A 630 A busbar leg in a plant room needs a top cover, tight to IP54 from its open end to an upright of the same section whose inner face stands 125 mm in. From the middle of that end at wall-top level, and alike on both sides, the wall flanges reach 42 mm out, with 4 × 3 mm grooves at 17 that are filled with epoxy paste just before the cover goes on, 5 mm holes 30 out at 37 and 107 in, and scallops to 36 out around 62 in; on top sits a block 114 wide and 32 long, threaded M6 at 48.5 out and 16 in, and the housing is 125 wide and rises 25 above the walls. The cover bears 90 kg on its edges and a short-circuit thrust of 56 N/mm from each wall (1.6 MPa × 70 mm ÷ 2); 400 are needed a year, within 860 m of equal section.

Besides keeping dust and splashes out, this cover has to hold two walls together. Two tongues, 2.5 × 2.5 mm and 34 mm apart, enter the grooves. The paste sets in the 0.75 mm on either side of each, seals the lap and lets the walls bear on the tongues without play; otherwise the rivets would take the thrust first. Pushed 1.5 mm from their root, the tongues see 56 × 1.5 ÷ (2.5²/6) = 81 MPa, against 170 for 6063-T6. Within some 25 mm of the welded end the metal yields at about 65 MPa; there a tongue bends plastically at 56 × 1.5 ÷ (2.5²/4) = 54 MPa, so it still holds, but with little to spare and perhaps a slight set. Without the tongues, rivets 70 mm apart would take 56 × 70 = 3.9 kN each, about all that the floor bears round a rivet.

Extrusion forms tongues, floor and lips in one pass, and 860 m a year repays the die. The floor is 3 mm thick. Under 90 kg it bends between lip and flange with 450 × 18.75 ÷ (115 × 3²/6) = 49 MPa, the drain hole deducted.

The lips stand 22 mm above the floor, level with the housing's top, and leave 2 mm beside the block. They also make a tray, so two 12 mm holes over the scallops drain it outside the walls. One end is square; the other is cut at 45° to meet the upright and is welded. Paint covers all but the earthing laps.

The part in FreeCAD (millimetres):

```python
"""Tap cover."""

import math
import FreeCAD as App
import Part
from FreeCAD import Vector

WIDTH = 125
TAP_LEG = 265
BOX = 140  # from the tee's crossing, where TAP_LEG starts too, to the upright's inner face
POLES = ("PE", "L1", "L2", "L3", "N")
LIVE = POLES[1:]
BAR_T, PE_T = 4, 2
EPOXY, TAPE_T, TAPE_LAYERS = 0.25, 0.125, 2  # a seamless coat on each welded conductor, and layers of half-lapped tape over it
FILM = EPOXY + TAPE_LAYERS * 2 * TAPE_T
STACK_PITCH = BAR_T + 2 * FILM
STACK = PE_T + len(LIVE) * STACK_PITCH
WALL = 3
LIP_T, LIP_OUT, LIP_IN = 3.5, 22, 7
LIP_R = 1
COVER_H = WALL + LIP_OUT
TONGUE_W, TONGUE_H, TONGUE_R = 2.5, 2.5, 0.5  # two tongues lock into the side walls, and take their thrust in a short circuit
TONGUE_OUT = 5  # from the stack
TONGUE_LINE = STACK / 2 + TONGUE_OUT
DRAIN_D, DRAIN_BACK, DRAIN_PITCH = 12, 62, 94  # they drain the trays
FLANGE = 30
SIDE = STACK / 2 + FLANGE
RIVET_HOLE = 5
RIVET_LINE = 30
BOTH = (-RIVET_LINE, RIVET_LINE)
TAP_RIVETS = [(x, y) for x in (-228, -158) for y in BOTH]
BLOCK_L = 32
BOSS_PITCH = 97
M6_CLEAR = 6.6


def cover_section(stock):
    """A length of the cover's section, along x from the origin."""
    web = Part.makeBox(stock, WIDTH, WALL, Vector(0, -WIDTH / 2, 0))
    lips = [
        Part.makeBox(stock, LIP_T, COVER_H + LIP_IN, Vector(0, y, -LIP_IN))
        for y in (-WIDTH / 2, WIDTH / 2 - LIP_T)
    ]
    section = web.multiFuse(lips).removeSplitter()
    corners = [e for e in section.Edges if 1 < e.CenterOfMass.x < stock - 1]
    section = section.makeFillet(LIP_R, corners)

    tongues = [
        Part.makeBox(stock, TONGUE_W, TONGUE_H, Vector(0, y - TONGUE_W / 2, -TONGUE_H))
        for y in (-TONGUE_LINE, TONGUE_LINE)
    ]
    section = section.multiFuse(tongues).removeSplitter()
    corners = [
        e for e in section.Edges
        if 1 < e.CenterOfMass.x < stock - 1 and abs(e.CenterOfMass.y) < SIDE
    ]
    return section.makeFillet(TONGUE_R, corners)


def hole(diameter, x, y):
    return Part.makeCylinder(diameter / 2, COVER_H + LIP_IN, Vector(x, y, -LIP_IN))


length = TAP_LEG - BOX
end = -45
rivets = [(x + TAP_LEG, y) for x, y in TAP_RIVETS]

part = cover_section(length + COVER_H)

# bevelled end
run = WIDTH * math.tan(math.radians(end))
waste = Part.Face(Part.makePolygon([
    Vector(length - run, -WIDTH, -WIDTH),
    Vector(length + run, -WIDTH, WIDTH),
    Vector(length - run, -WIDTH, WIDTH),
    Vector(length - run, -WIDTH, -WIDTH),
])).extrude(Vector(0, 2 * WIDTH, 0))
part = part.cut(waste)

holes = [hole(RIVET_HOLE, x, y) for x, y in rivets]
for side in (-1, 1):
    holes.append(hole(M6_CLEAR, BLOCK_L / 2, side * BOSS_PITCH / 2))
    holes.append(hole(DRAIN_D, DRAIN_BACK, side * DRAIN_PITCH / 2))
part = part.cut(holes)

result = part
Part.show(result)
```
